Inside a robot's outer arm, a connector panel must stay in place when the plastic hood is lifted off. Two of these supports hold it up, one on each side of the arm's centreline. Heights are from the casting's bosses, sideways sizes from the centreline.
- Bosses: two M4 threads, 28 mm apart, 54 mm out, screwed from above.
- Panel: underside at 198 mm, two M3 threads 28 mm apart, 28 mm out, screwed from below.
- One support carries a circuit board on M3 standoffs at ±19 and ±30 mm about a point 107 mm up. The other carries two snap-in cable sockets there, for windows of 18.6 × 15.2 and 28.6 × 13.2 mm.
- Plugs and air tubes are pushed into the panel by hand from above.
- One design should serve both sides; 1,200 a year.

The bosses lie further out than the panel's threads, so the support steps inward as it rises: a Z with its foot outward and its lip inward. Laser-cut and bent steel sheet, 2 mm thick and zinc plated, does that with two bends and no tooling.

The upright stands with its outer face 40 mm from the centreline. From there the foot reaches out to 65 mm, so an M4 head is free to the screwdriver, and the lip reaches in to 22 mm, under the panel's threads. At 50 mm wide it takes both screw pairs and the board's holes.

Every piece has the four standoff holes and both socket windows. Turned half round, the same part then serves on either side, and the unused openings do no harm. The bends have an inside radius of 2 mm, equal to the sheet.

CAD program (build123d, mm):

```python
"""Panel leg. One of two Z brackets that carry the user panel, so that the hood lifts off alone. One takes the brake board, the other two sockets.
The casting's bosses end at z = 518, from which the brief's heights count; y = 0 is the arm's centreline."""

import math
from functools import cache
from build123d import *

CLEAR = {3: 3.4, 4: 4.5, 5: 5.5, 6: 6.6, 8: 9, 10: 11}
SHEET = 2
CENTRE = [(0, 0)]


def paired(*spots):
    """Each place with its mirror image across y = 0."""
    return [(x, side * y) for x, y in spots for side in ((-1, 1) if y else (1,))]


DECK_HIGH = 26
ELBOW_DRIVE_Z = 491
CLINCH_D = 4.2
LINE_NOSES = dict(motor=(25, 8), encoder=(27, 6), brake=(10, 10), small=(16, 9), large=(26, 7))  # the wider, the thinner, so that each fits its own socket only
HOOD_LINES = dict(small=(0, 12), large=(0, -10))
LINE_WALL = 1.2
LINE_PLAY = 0.2
EAR_THICK = 0.8
EAR_SLIT = 1
HOOD_WALL = 3
BAY_FLOOR = 722
USER_Z = BAY_FLOOR - HOOD_WALL
USER_THICK = 3
LEG_WIDE = 50
LEG_Y = 40
LEG_TOE = 65
LEG_LIP = 22
LEG_SCREW_SPAN = 28
LEG_FOOT_Y = 54
LEG_TOP_Y = 28
BRAKE_BOARD_Z = 625
BRAKE_POSTS = paired((-19, 30), (19, 30))
TOWER_TOP = ELBOW_DRIVE_Z + DECK_HIGH
CUT = Mode.SUBTRACT
STANDING = (Align.CENTER, Align.CENTER, Align.MIN)
FLIP = Rot(0, 180, 0)


def places(spots, z, down=False, on=Location()):
    """A place at each spot on the height z; its own z axis leaves the face."""
    return [on * Pos(x, y, z) * (FLIP if down else Location()) for x, y in spots]


def polygon(points, plane=Plane.XY, radius=0):
    with BuildSketch(plane) as sketch:
        Polygon(*points, align=None)
        if radius:
            fillet(sketch.vertices(), radius)
    return sketch.sketch


def rounded(x0, x1, y0, y1, radius, z=0):
    return polygon([(x0, y0), (x1, y0), (x1, y1), (x0, y1)], Plane.XY.offset(z), radius)


def centred(size, radius, z=0):
    return rounded(-size[0] / 2, size[0] / 2, -size[1] / 2, size[1] / 2, radius, z)


def boss(d, z0, z1, spots=CENTRE, mode=Mode.ADD):
    with Locations(*places(spots, min(z0, z1))):
        Cylinder(d / 2, abs(z1 - z0), align=STANDING, mode=mode)


def bore(d, z0, z1, spots=CENTRE):
    boss(d, z0, z1, spots, CUT)


def turned(profile):
    """A profile (radius, z), revolved about z."""
    revolve(polygon(profile, Plane.XZ), Axis.Z)


@cache
def revolved(*profile):
    with BuildPart() as tool:
        turned(profile)
    return tool.part


def sink(tool, at):
    with Locations(*at):
        add(tool, mode=CUT)


def drilled(d, deep, at):
    sink(revolved((0, 2), (0, -deep), (d / 2, -deep), (d / 2, 2)), at)


BEND_R = 2


def line_windows(lines):
    """For the sockets of the harness, with their ears."""
    rim = 2 * LINE_WALL + LINE_PLAY
    return [Pos(*at) * centred((LINE_NOSES[name][0] + rim, LINE_NOSES[name][1] + rim + 2 * (EAR_SLIT + EAR_THICK)), 0) for name, at in lines.items()]


LEG_LOW, LEG_HIGH = TOWER_TOP + 1, USER_Z - USER_THICK
LEG_HOLES = [(CLEAR[size], [(way * LEG_SCREW_SPAN / 2, y) for way in (-1, 1)]) for size, y in ((4, LEG_FOOT_Y), (3, LEG_TOP_Y))]
LEG_FACE = Plane((0, LEG_Y - SHEET, BRAKE_BOARD_Z), x_dir=(-1, 0, 0), z_dir=(0, 1, 0)).location

inner = LEG_Y - SHEET
with BuildPart() as leg:
    with BuildSketch(Plane.YZ) as section:
        Polygon((inner, LEG_LOW), (LEG_TOE, LEG_LOW), (LEG_TOE, LEG_LOW + SHEET), (LEG_Y, LEG_LOW + SHEET), (LEG_Y, LEG_HIGH),
                (LEG_LIP, LEG_HIGH), (LEG_LIP, LEG_HIGH - SHEET), (inner, LEG_HIGH - SHEET), align=None)
        for corners, radius in ((((LEG_Y, LEG_LOW + SHEET), (inner, LEG_HIGH - SHEET)), BEND_R), (((inner, LEG_LOW), (LEG_Y, LEG_HIGH)), BEND_R + SHEET)):
            fillet([v for v in section.vertices() if any(math.dist((v.X, v.Y), c) < 1e-4 for c in corners)], radius)
    extrude(amount=LEG_WIDE / 2, both=True)
    for d, spots in LEG_HOLES:
        bore(d, LEG_LOW, LEG_HIGH, spots)
    drilled(CLINCH_D, SHEET, places(BRAKE_POSTS, SHEET, on=LEG_FACE))
    for window in line_windows(HOOD_LINES):
        extrude(LEG_FACE * window, SHEET, both=True, mode=CUT)

result = leg.part
```
